This base carries a tool grinder, 1,150 kg in all, on a dusty floor; 200 a year. With x from its middle, y from its front and z from the floor, two beds bolt down at z 676: one by M12 at (±290, 196) and (±70, 18) with 10 mm dowels at (±262, 212), the other by M12 at x ±209, y 280, 505 and 730, with dowels at (±209, 600). A 128 mm sleeve hangs through the top, its axis roaming x 0 to 60 and y 263 to 613, its drive reaching z 89; the sides take M24x2 lifting pegs at (y 68, z 318) and (y 728, z 366), M6 cover screws at y 448±176, z 364±159, an M42x2 pipe left (y 145, z 462) and a socket plate right (y 102, z 567) on M6 at y 102±74, z 567±55; the back a cabinet on M8 at x ±296, z 322 and 612. The cabinet's cables come in through a 60 mm hole at (x 0, z 350); inside the back wall M5 screws hold their clamps at (x ±90, z 362) and (x 15, z 250) and an earth lead at (x 50, z 440). Floor bolts pass through 18 mm holes at (±298, 76).

The base must be stiff, hollow for the roaming sleeve, and full of bosses. That suits a sand casting in grey iron, and 200 a year pays for the pattern and cores.

It is a box with side walls of 20 to 22 mm, stiffened by inner walls. Three feet, two in front and one behind, stand without rocking on an uneven floor. Only the T-shaped seat for the beds rises above the top, by 15 mm, so the top needs no milling elsewhere.

The window in the top is 230 x 515 mm and leaves at least 18 mm round the sleeve wherever it goes. A 22 mm wall is too thin for an M24 peg, so tapered bosses run inwards and give 42 mm of depth; the pipe has a boss of its own. Large side openings, 316 x 280 mm, let hands reach the sleeve's drive and let the core sand out.

The part in FreeCAD (millimetres):

```python
"""Base."""

import FreeCAD as App
import Part
from FreeCAD import Vector

RIGHT, LEFT, BACK, FRONT, UP, DOWN = Vector(1, 0, 0), Vector(-1, 0, 0), Vector(0, 1, 0), Vector(0, -1, 0), Vector(0, 0, 1), Vector(0, 0, -1)
SIDES = (-1, 1)
HERE = App.Placement()
SHEET = 2
CLEARANCE = {4: 4.5, 5: 5.5, 6: 6.6, 8: 9, 10: 11, 12: 13.5}


def facing(point, way, across=None):
    """The place at a point whose z looks along way."""
    across = across or (BACK if abs(way.x) > 0.9 else RIGHT)
    return App.Placement(Vector(*point), App.Rotation(across, way.cross(across), way, "ZXY"))


# Screws are (d, length, grip, way, seats)
BASE_HALF, FLANK_HALF, BASE_STEP, BASE_DEPTH = 325, 328, 225, 775
FOOT_HIGH, FLANK_LOW, BASE_TOP, BED_SEAT = 5, 58, 661, 676
WALL, KEEL_HALF = 22, 190
ANCHOR_X, ANCHOR_Y = 298, 76
PEGS = [facing((s * x, y, z), Vector(s, 0, 0)) for s in SIDES for x, y, z in ((BASE_HALF, 68, 318), (FLANK_HALF, 728, 366))]
COVER_SHEET = 1.5
COVER_Y = 448
COVER_Z = 364
COVERS = [facing((s * FLANK_HALF, COVER_Y, COVER_Z), Vector(s, 0, 0), Vector(0, s, 0)) for s in SIDES]
COVER_SCREWS = (6, 12, COVER_SHEET, UP, [(a * 176, b * 159, COVER_SHEET) for a in SIDES for b in SIDES])
SOCKET_PLATE = facing((BASE_HALF, 102, 567), RIGHT)
SOCKET_SCREWS = (6, 12, 3, UP, [(a * 74, b * 55, 3) for a in SIDES for b in SIDES])
PEG_THREAD, CABLE_HOLE, CABLE_HOLE_Z = 38, 60, 350
BED_BACK = 242
BED_FLOOR = BED_SEAT + WALL
BED_CAPS = [(s * x, y) for s in SIDES for x, y in ((290, 196), (70, 18))]
BED_SCREWS = (12, 40, WALL - 2, UP, [(x, y, BED_FLOOR - 2) for x, y in BED_CAPS])
BED_DOWELS, DOWEL = [(s * 262, 212, BED_SEAT) for s in SIDES], (10, 24)
WAY_INSIDE = 145
WAY_FOOT = 225
WAY_BACK = 763
WAY_SCREWS = (12, 40, WALL, UP, [(s * 209, y, BED_FLOOR) for s in SIDES for y in (280, 505, 730)])
WAY_DOWELS = [(s * 209, 600, BED_SEAT) for s in SIDES]
ARM_Y = 145
ARM_Z = 462
PIPE_D = 42
ARM_SEAT, ARM_THREAD = facing((-BASE_HALF, ARM_Y, ARM_Z), LEFT), 40
CABINET_GAP = 15
CABINET = App.Placement(Vector(0, BASE_DEPTH + CABINET_GAP, 290), App.Rotation())
CABINET_SCREWS = (8, 30, CABINET_GAP + SHEET, BACK, [(s * 296, SHEET, z) for s in SIDES for z in (32, 322)])
CLAMP_SCREW_D = 5
BASE_CLAMPS = [facing((x, BASE_DEPTH - WALL, CABLE_HOLE_Z + z), FRONT) for x, z in ((-90, 12), (90, 12), (15, -100))]
BASE_EARTH = facing((50, BASE_DEPTH - WALL, CABLE_HOLE_Z + 90), FRONT)


def ends(size):
    return (-size, size) if isinstance(size, (int, float)) else sorted(size)


def rounded(shape, r, along=UP):
    """Rounds the straight edges along one axis."""
    return shape.makeFillet(r, [e for e in shape.Edges if e.Curve.Direction.cross(along).Length < 0.01])


def block(xs, ys, zs, r=0, along=UP):
    """A block between limits (one number: that far each way), its edges along one axis rounded."""
    (x0, x1), (y0, y1), (z0, z1) = ends(xs), ends(ys), ends(zs)
    box = Part.makeBox(x1 - x0, y1 - y0, z1 - z0, Vector(x0, y0, z0))
    return rounded(box, r, along) if r else box


def room(xs, ys, zs, r=5):
    """A cored room, rounded all over."""
    box = block(xs, ys, zs)
    return box.makeFillet(r, box.Edges)


def rod(d, start, way, length):
    return Part.makeCylinder(d / 2, length, Vector(*start), way)


def prism(corners, way):
    """An outline drawn out along way."""
    points = [Vector(*corner) for corner in corners]
    return Part.Face(Part.makePolygon(points + points[:1])).extrude(way)


def boss(d, top, end_d, end, at):
    """A tapered boss behind a wall, between two depths."""
    return Part.makeCone(end_d / 2, d / 2, top - end, Vector(0, 0, end)).transformed(at.toMatrix())


def bore(start, *lengths, at=HERE):
    """A stepped bore along z from start: (diameter, up to z), ..."""
    pieces = []
    for d, end in lengths:
        pieces.append(rod(d, (0, 0, start), UP, end - start).transformed(at.toMatrix()))
        start = end
    return pieces


def tapped(screws, *frames):
    d, length, grip, way, seats = screws
    holes = []
    for frame in frames or [HERE]:
        for seat in seats:
            holes += bore(-length - d / 2, (d, -grip), at=frame * facing(seat, way))
    return holes


def base_casting():
    front_in, flank_in, keel_in, deck, back_in = BASE_HALF - WALL, FLANK_HALF - 20, KEEL_HALF - 20, BASE_TOP - WALL, BASE_DEPTH - WALL
    base = block(BASE_HALF, (0, BASE_STEP + 10), (FLANK_LOW, BASE_TOP), r=5)
    base = base.fuse(block(BASE_HALF, (0, BASE_STEP), (0, FLANK_LOW), r=5)).removeSplitter()
    base = base.cut(block(205, (0, BASE_STEP), (0, FOOT_HIGH)))
    seat = [(BASE_HALF - 8, 6), (BASE_HALF - 8, BED_BACK - 8), (WAY_FOOT + 4, BED_BACK - 8), (WAY_FOOT + 4, WAY_BACK + 4)]
    seat += [(-x, y) for x, y in reversed(seat)]
    for piece in (
        block(FLANK_HALF, (BASE_STEP, BASE_DEPTH), (FLANK_LOW, BASE_TOP), r=2),
        block(KEEL_HALF, (BASE_STEP, BASE_DEPTH), (FOOT_HIGH, FLANK_LOW)),  # keel and third foot
        block(100, (BASE_DEPTH - 120, BASE_DEPTH), (0, FOOT_HIGH)),
        prism([(-KEEL_HALF - 8, BASE_STEP, FLANK_LOW), (KEEL_HALF + 8, BASE_STEP, FLANK_LOW),
               (KEEL_HALF, BASE_STEP, FLANK_LOW - 8), (-KEEL_HALF, BASE_STEP, FLANK_LOW - 8)], BACK * (BASE_DEPTH - BASE_STEP)),
        rounded(prism([(x, y, BASE_TOP) for x, y in seat], UP * (BED_SEAT - BASE_TOP)), 8),  # the seat of both beds
    ):
        base = base.fuse(piece).removeSplitter()
    # The foot of the seat
    base = base.makeFillet(3, [e for e in base.Edges if abs(e.CenterOfMass.z - BASE_TOP) < 0.01
                               and abs(e.CenterOfMass.x) < BASE_HALF - 7 and 5 < e.CenterOfMass.y < WAY_BACK + 5])
    # Cores
    cores = [
        room(keel_in, (WALL, 140), (30, deck), 12),
        room(keel_in, (158, back_in), (30, deck), 12),
        block(90, (130, 170), (150, 500), r=40, along=BACK),
        block(110, (50, 115), (0, 40), r=25),
        block(110, (200, 520), (0, 40), r=40),  # opens the floor; behind y 520 it stays closed, under the loop of cable to the sleeve's drive
        block((-85, WAY_INSIDE), (180, 695), (deck - 1, BED_SEAT), r=30),  # the column's sleeve travels here
        rod(CABLE_HOLE, (0, BASE_DEPTH, CABLE_HOLE_Z), FRONT, WALL),  # cables from the cabinet
    ]
    for s in SIDES:
        cores += [
            room((s * KEEL_HALF, s * front_in), (WALL, BASE_STEP - WALL), (100, deck), 12),
            block((s * KEEL_HALF, s * 252), (WALL, BASE_STEP - WALL), (0, 115), r=12),
            block((s * KEEL_HALF, s * front_in), (ANCHOR_Y + 66, BASE_STEP - WALL), (0, 115), r=12),
            room((s * KEEL_HALF, s * flank_in), (BASE_STEP, back_in), (FLANK_LOW + 18, deck), 12),
            block((s * 150, s * 340), (COVER_Y - 158, COVER_Y + 158), (COVER_Z - 140, COVER_Z + 140), r=30, along=RIGHT),
            block((s * 150, s * 210), (660, 735), (CABLE_HOLE_Z - 35, CABLE_HOLE_Z + 35), r=25, along=RIGHT),  # cables into the flank
            block((s * 210, s * 285), (190, 240), (380, 600), r=25, along=BACK),  # and on to the socket plate and the pipe arm
            room((s * 272, s * 340), (ANCHOR_Y - 46, ANCHOR_Y + 46), (20, 80), 10),  # anchor pocket
        ]
    for core in cores:
        base = base.cut(core).removeSplitter()
    for peg in PEGS:
        base = base.fuse(boss(66, -10, 54, -PEG_THREAD - 4, peg)).removeSplitter()
    base = base.fuse(boss(84, -10, 72, -ARM_THREAD, ARM_SEAT)).removeSplitter()
    base = base.cut(block((-60, 68), 42, (-WALL, 0), r=10).transformed(SOCKET_PLATE.toMatrix())).removeSplitter()
    # Round the third foot, then the bosses in the front rooms, where they meet the casting
    base = base.makeFillet(3, [e for e in base.Edges if abs(e.CenterOfMass.z - FOOT_HIGH) < 0.01
                               and e.CenterOfMass.y > BASE_DEPTH - 130 and abs(e.CenterOfMass.x) < 101])
    return base.makeFillet(4, [e for e in base.Edges if len(e.Vertexes) == 1
                               and abs(abs(e.CenterOfMass.x) - front_in) < 0.01 and e.CenterOfMass.y < BASE_STEP - WALL])


base = base_casting()
holes = [rod(18, (s * ANCHOR_X, ANCHOR_Y, 0), UP, 25) for s in SIDES]
for peg in PEGS:
    holes += bore(-PEG_THREAD - 4, (24, 0), at=peg)
holes += bore(-ARM_THREAD, (PIPE_D, 0), at=ARM_SEAT)
for at in BED_DOWELS + WAY_DOWELS:
    holes.append(rod(DOWEL[0] - 0.02, at, DOWN, DOWEL[1] - 10))
holes += tapped(SOCKET_SCREWS, SOCKET_PLATE)
holes += tapped(COVER_SCREWS, *COVERS)
holes += tapped(BED_SCREWS)
holes += tapped(WAY_SCREWS)
holes += tapped(CABINET_SCREWS, CABINET)
for at in BASE_CLAMPS + [BASE_EARTH]:
    holes += bore(-WALL, (CLEARANCE[8], -14), (CLAMP_SCREW_D, 0), at=at)

result = base.cut(holes).removeSplitter()
Part.show(result)
```
